- A terminal screw that clamps a wire of up to 2.8 mm by drawing up a steel cage. Each transformer has six: 60,000 a year.
- Datum: the top face of the fixed brass bar on which the screw's tip stands.
- The cage's roof is two 1 mm leaves, 0.2 mm apart, tapped M3 x 0.5. With the clamp open they span 0.95 to 3.15 mm above the datum. The cage can travel 0.75 mm lower and 3.5 mm higher.
- The plastic housing has a 3.3 mm hole, widening at 7.8 mm up to a 4.2 mm well that ends at 11.3 mm. Four domes of 0.7 mm radius, centred 10.7 mm up, leave a 3.7 mm circle. The screw is pushed past them once.
- Tightening: 0.5 Nm with a 0.6 x 3.5 screwdriver.
- Turned back too far, the screw must idle without jamming and stay in the housing.
- Indoor cabinet air, up to 40 °C.

At 0.5 Nm the screw pushes on the bar with about 0.5 / (0.2 x 0.003) = 830 N. Driving it presses the slot's ends with 500 / (0.8 x 3.5² / 6) = 306 MPa, hence boron steel hardened to 28 HRC. The head's underside sits 7.9 mm above the tip, 0.1 mm clear of the well's floor. The clamping force therefore stays out of the plastic.

The first 1.8 mm is a plain pilot. With the cage at its lowest, the roof ends 2.4 mm up. The screw rises 0.6 mm, its thread leaves the cage, and it idles. The 4 mm head has about 0.9 mm to rise before the domes stop it.

The thread runs to 7.15 mm, past the 6.65 mm that the closed cage reaches.

The slot is 0.6 mm wide, so its tolerance must lie above the blade's size. At 0.8 mm deep it leaves 0.9 mm of head.

Cold heading and thread rolling suit 60,000 a year; zinc plating guards against rust.

CAD program (FreeCAD, mm):

```python
"""Screw. Turned on past open, the thread runs out of the cage and the plain pilot idles in it."""

import FreeCAD as App
import Part
from FreeCAD import Vector

SCREW_D = 3
SCREW_L = 7.9
PILOT_D = 2.3
PILOT_L = 1.8
HEAD_D, HEAD_H, DRIVE_W, DRIVE_H = 4, 1.7, 0.6, 0.8  # for a 0.6 x 3.5 blade, ISO 2380


def rim(shape, z):
    """The edges of shape centred at height z."""
    return [e for e in shape.Edges if abs(e.CenterOfMass.z - z) < 1e-4]


shank, pilot, head, top = SCREW_D / 2, PILOT_D / 2, HEAD_D / 2, SCREW_L + HEAD_H
taper = shank - pilot

screw_head = Part.makeCylinder(head, HEAD_H, Vector(0, 0, SCREW_L))
screw_head = screw_head.makeFillet(0.1, rim(screw_head, SCREW_L))
screw_head = screw_head.makeFillet(0.3, rim(screw_head, top))

screw = Part.makeCylinder(pilot, PILOT_L - taper).multiFuse([
    Part.makeCone(pilot, shank, taper, Vector(0, 0, PILOT_L - taper)),
    Part.makeCylinder(shank, SCREW_L - PILOT_L, Vector(0, 0, PILOT_L)),
    screw_head,
]).removeSplitter()

slot = Part.makeBox(HEAD_D + 1, DRIVE_W, 2 * DRIVE_H,
                    Vector(-(HEAD_D + 1) / 2, -DRIVE_W / 2, top - DRIVE_H))
result = screw.cut(slot)
Part.show(result)
```
